The shaft carries one rotor of a vacuum pump and takes the motor's torque. Positions run from the chamber's middle, positive toward the motor.

- Rotor: bore 42, from -149.85 to 149.65, shrunk on; its gear-end face has a recess 52 × 7.85. Its tips clear the casing by 0.25.
- Rings of bore 35, bearings among them: -150 to -230 and 150 to 230. Bearing centres: -197 and 192.
- Gear end: a 2 mm disc of bore 32.2, then a gear of bore 31.98 to -270; key 10 × 8 × 28.
- An M30 × 1.5 lock nut closes each stack. The tabs of disc and nut washers are 4.8 wide and reach in to radius 12.8.
- Seal sleeve, bore 25.01 with an O-ring inside: 288 to 331. Coupling hub, bore 24: 331 to 363, key 8 × 7 × 22, held by an M8 end screw.
- 2900 rpm; 13.2 N m, peak 29; 350 N across the middle. 300 a year.

Stiffness and fits matter more than strength. Taken as 35 throughout, the shaft sags 350 × 389³ / (48 × 205,000 × 73,700) = 0.03 mm, against a tip gap of 0.25. At the coupling key the core is about 20, and 29 N m gives some 18 MPa. Plain C45 is enough, turned from bar and ground on its seats.

A 48 collar sits in the rotor's recess and fixes the rotor's place. The rotor grips two ground lands of 42.04; between them the shaft is relieved to 41.4. Undercuts let the grinding wheel run out at the shoulders.

Diameters fall toward both ends, so every ring slides on from outside. At the motor end the tab slot runs on through the 28 neck, since the washer's tab must pass it. The coupling seat is 24, smaller than the sleeve's 25, so that the sleeve's O-ring passes over the key seat unharmed. The tip has an M8 thread in its centre.

CAD program (CadQuery, mm):

```python
"""Drive shaft. The coupling's seat is the smaller, so that the sleeve's O-ring passes over the key seat."""

from math import radians, sqrt, tan
import cadquery as cq

GEAR, DRIVE = -1, 1  # the two ends, as signs of z
ENDS = (GEAR, DRIVE)
CASING_END = 150
BREAK, CHAMFER, LEAD_IN = 0.5, 1, 2  # broken edges, chamfers, and the taper that starts a fit
PITCH = {4: 0.7, 5: 0.8, 6: 1, 8: 1.25, 10: 1.5, 12: 1.75}
DRILL_POINT, TAP_RUN_OUT = 0.3, 2.5  # in diameters, and in pitches
ROTOR_SEAT, JOURNAL, GEAR_SEAT, NUT_THREAD = 42, 35, 32, 30
SHAFT_END = {"pump": 24, "motor": 28}
SHRINK_FIT = 0.04
JOURNAL_FIT = 0.01
LAND_AT = 60  # the rotor bears on the shaft from here outward
STOP_D = 48
STOP_L = 8
STOP_AT = CASING_END - STOP_L
RELIEF_W, RELIEF_T, RELIEF_R, THREAD_RELIEF, CENTRE_D = 3, 0.3, 0.8, 1.2, 6
RELIEF_RAMP = {RELIEF_T: 15, THREAD_RELIEF: 30}  # degrees, after DIN 509 E and DIN 76
STACK_AT = 230  # where the spacers end
GEAR_L = 40
TAB_W = 5
TAB_FLOOR = 12.5
NUT_AT = {GEAR: STACK_AT + GEAR_L, DRIVE: STACK_AT}
THREAD_L, NUT_DRAW = 12, 5  # the thread beyond the stack, and how far the seat stops short of the nut
KEYS = {"gear": (10, 8, 28, 5), "pump": (8, 7, 22, 4), "motor": (8, 7, 45, 4)}  # DIN 6885 A: b, h, l, t1
KEYWAY_CORNER = 0.5
GEAR_KEY_AT = 248
PUMP_KEY_AT = 343
NECK_D, WEAR_AT, WEAR_SEAT, WEAR_SEAT_L, NOSE_END = 28, 288, 25, 38, 357  # the drive shaft beyond its lock nut
NOSE_CENTRE, NOSE_TAP = 11, 19  # a centre with an M8 thread, after DIN 332 D
HUB_SCREW = (8, 30)


def turned(points):
    """A round solid from its half section of (radius, z); a third number rounds that square corner."""
    section = cq.Workplane("XZ").moveTo(*points[0])
    for before, (r, z, *corner), after in zip(points, points[1:], points[2:] + points[:1]):
        if corner:
            p = cq.Vector(r, z)
            back, on = ((cq.Vector(*q[:2]) - p).normalized() * corner[0] for q in (before, after))
            start, middle, end = p + back, p + (back + on) * (1 - sqrt(0.5)), p + on
            section = section.lineTo(start.x, start.y).threePointArc((middle.x, middle.y), (end.x, end.y))
        else:
            section = section.lineTo(r, z)
    return section.close().revolve(360, (0, 0), (0, 1))


def tapped_hole(d, depth):
    """The cutter for a tapped hole, down from the origin: the core hole goes 2.5 pitches deeper."""
    pitch = PITCH[d]
    core, deep = d - pitch, depth + TAP_RUN_OUT * pitch
    tip = deep + DRILL_POINT * core
    return turned([(0, 0), (d / 2, 0), (d / 2, -depth), (core / 2, -depth), (core / 2, -deep), (0, -tip)])


def shaft_slot(floor, z, length, wide):
    """The cutter for a round-ended slot along a shaft, on its +X side."""
    return (
        cq.Workplane("YZ", origin=(floor, 0, z))
        .slot2D(length, wide, 90)
        .extrude(ROTOR_SEAT / 2)
        .faces("<X")
        .edges()
        .fillet(KEYWAY_CORNER)
    )


def key_seat(key, d, z):
    b, _, length, t1 = KEYS[key]
    return shaft_slot(d / 2 - t1, z, length, b)


def centre_hole(z, inward, size=CENTRE_D):
    """(radius, z) of a 60 degree centre in the end of a shaft, from its point to its mouth."""
    return [(0, z + inward * size / 2 / tan(radians(30))), (size / 2, z)]


def relief(r, at, deep=RELIEF_T, way=1):
    """(radius, station) of the undercut in which wheel or threading tool runs out, from its shoulder on."""
    ramp = deep / tan(radians(RELIEF_RAMP[deep]))
    return [(r - deep, at, RELIEF_R), (r - deep, at + way * (RELIEF_W - ramp)), (r, at + way * RELIEF_W)]


def shaft_seats(end):
    """(diameter, from, to) of the ground seats for rotor, bearing and gear."""
    rotor, journal, last = ROTOR_SEAT + SHRINK_FIT, JOURNAL + JOURNAL_FIT, NUT_AT[end] - NUT_DRAW
    if end == DRIVE:
        return [(rotor, LAND_AT, CASING_END), (journal, CASING_END, last)]
    return [(rotor, LAND_AT, STOP_AT - RELIEF_W), (journal, CASING_END, STACK_AT - LEAD_IN), (GEAR_SEAT, STACK_AT - LEAD_IN, last)]


def shaft_end(end):
    """(radius, station) from the waist under the rotor to the end of the lock nut's thread."""
    (land, _, _), *seats = shaft_seats(end)
    thread, tip = NUT_THREAD / 2, NUT_AT[end] + THREAD_L
    steps = [(ROTOR_SEAT / 2 - RELIEF_T, LAND_AT - LEAD_IN), (land / 2, LAND_AT)]
    if end == GEAR:  # the collar that the rotor seats on
        steps += [*reversed(relief(land / 2, STOP_AT, way=-1)), (STOP_D / 2, STOP_AT)]
        steps += [(STOP_D / 2, CASING_END - CHAMFER), (STOP_D / 2 - CHAMFER, CASING_END)]
    else:
        steps += [(land / 2, CASING_END - LEAD_IN), (land / 2 - BREAK, CASING_END)]
    for size, start, stop in seats:
        steps += relief(size / 2, start) + [(size / 2, stop - CHAMFER), (size / 2 - BREAK, stop)]
    return steps + relief(thread, stop, THREAD_RELIEF) + [(thread, tip - CHAMFER), (thread - CHAMFER, tip)]


def shaft_slots(tabs):
    """The gear's key seat, and the slots for the tabs of washers and slingers; tabs: (from, to) at each end."""
    slots = [shaft_slot(TAB_FLOOR, end * ((a + b) / 2 - BREAK), b - a + TAB_W + 2 * BREAK, TAB_W) for end, (a, b) in zip(ENDS, tabs)]
    return [key_seat("gear", GEAR_SEAT, -GEAR_KEY_AT), *slots]


def drive_shaft_slots():
    return [*shaft_slots([(STACK_AT, NUT_AT[GEAR] + THREAD_L), (NUT_AT[DRIVE], WEAR_AT)]), key_seat("pump", SHAFT_END["pump"], PUMP_KEY_AT)]


def shaft(slots, nose=(), centre=CENTRE_D):
    profile = [(r, -s, *corner) for r, s, *corner in reversed(shaft_end(GEAR))] + shaft_end(DRIVE) + list(nose)
    body = turned([*centre_hole(profile[0][1], 1), *profile, *reversed(centre_hole(profile[-1][1], -1, centre))])
    for slot in slots:
        body = body.cut(slot)
    return body


NOSE = [(WEAR_SEAT, WEAR_AT, WEAR_AT + WEAR_SEAT_L), (SHAFT_END["pump"], WEAR_AT + WEAR_SEAT_L + LEAD_IN, NOSE_END)]  # the seats of wear sleeve and coupling

(seat, shoulder, ramp), (size, start, tip) = NOSE
nose = [(NECK_D / 2, shoulder), *relief(seat / 2, shoulder), (seat / 2, ramp), (size / 2, start), (size / 2, tip - LEAD_IN), (size / 2 - CHAMFER, tip)]

result = shaft(drive_shaft_slots(), nose, NOSE_CENTRE).cut(tapped_hole(HUB_SCREW[0], NOSE_TAP).translate((0, 0, tip)))
```
